An optical encoder reads a glass disc that must turn with a motor's shaft, true and square, at up to 5000 rpm; this hub joins the two. The shaft ends in a stub of 5.99 mm from 70 to 79.5 mm behind the motor's mounting face, with a flat 2.5 mm from the axis, 5 mm long and centred at 73.5. The disc (9 mm bore, 32 outside, 1 thick) has its front face at 77.5, and a ring magnet of the same bore, 1.5 thick, lies on its rear. A fixed mask stands only 0.6 mm behind the disc, and tolerances in the motor can use up much of that, so the disc's station is set at assembly, with a driver reaching in from the side at 73.5. Near the axis, fixed parts end at 70.2 in front and begin at 81.1 behind; a lamp stands 10.8 mm out, in a fixed tube that comes to 9.1 mm from the axis and ends at 74.7. 60,000 a year.

The gap must be set on each motor, so the hub slides: its bore is 6 H7 on the 5.99 mm stub. An M3 set screw on the flat then locks it and fixes its angle. The 13 mm body gives the screw 3.5 mm of thread, and a 4 mm screw ends flush with the outside, so nothing sticks out as it turns.

The disc rests on a flange 19 mm across and 1.5 thick. Its wobble depends on how square that face is to the bore, so both are turned in one chucking, from 6061 bar, which is light and cuts cleanly.

The nose behind the flange is 8.8 mm, not 9: the 0.1 mm all round lets the disc be centred on the turning shaft before its glue sets. The nose runs on to 80.2, through the ring magnet, and stays 0.9 mm off the fixed parts behind.

CAD program (FreeCAD, mm):

```python
"""Encoder hub. It slides on the shaft's stub until its set screw is tight."""

import FreeCAD as App
import Part
from FreeCAD import Vector

LEAD_IN = 0.3
HUB_Z = 71
HUB_D = 13
HUB_BORE = 6
HUB_FLANGE = (19, 1.5)  # diameter, thickness
HUB_NOSE_D = 8.8  # leaves the disc room to be centred
HUB_SCREW_Z = 73.5  # its set screw bears on the stub's flat
HUB_END_Z = 80.2
DISC_Z = 77.5


def section(*points):
    """Half the section of a round feature, from corners (diameter, z)."""
    corners = [Vector(d / 2, 0, z) for d, z in points]
    return Part.Face(Part.makePolygon(corners + corners[:1]))


HUB_FRONT = [(HUB_D - 2 * LEAD_IN, HUB_Z), (HUB_D, HUB_Z + LEAD_IN), (HUB_D, DISC_Z - HUB_FLANGE[1]), (HUB_FLANGE[0], DISC_Z - HUB_FLANGE[1])]
HUB_REAR = [(HUB_FLANGE[0], DISC_Z), (HUB_NOSE_D, DISC_Z), (HUB_NOSE_D, HUB_END_Z - LEAD_IN), (HUB_NOSE_D - 2 * LEAD_IN, HUB_END_Z)]
HUB_SOCKET = [(HUB_BORE, HUB_END_Z), (HUB_BORE, HUB_Z + LEAD_IN), (HUB_BORE + 2 * LEAD_IN, HUB_Z)]

hub = section(*HUB_FRONT, *HUB_REAR, *HUB_SOCKET).revolve(Vector(0, 0, 0), Vector(0, 0, 1), 360)
hub = hub.cut(Part.makeCylinder(3 / 2, HUB_D, Vector(0, 0, HUB_SCREW_Z), Vector(1, 0, 0)))

result = hub
Part.show(result)
```
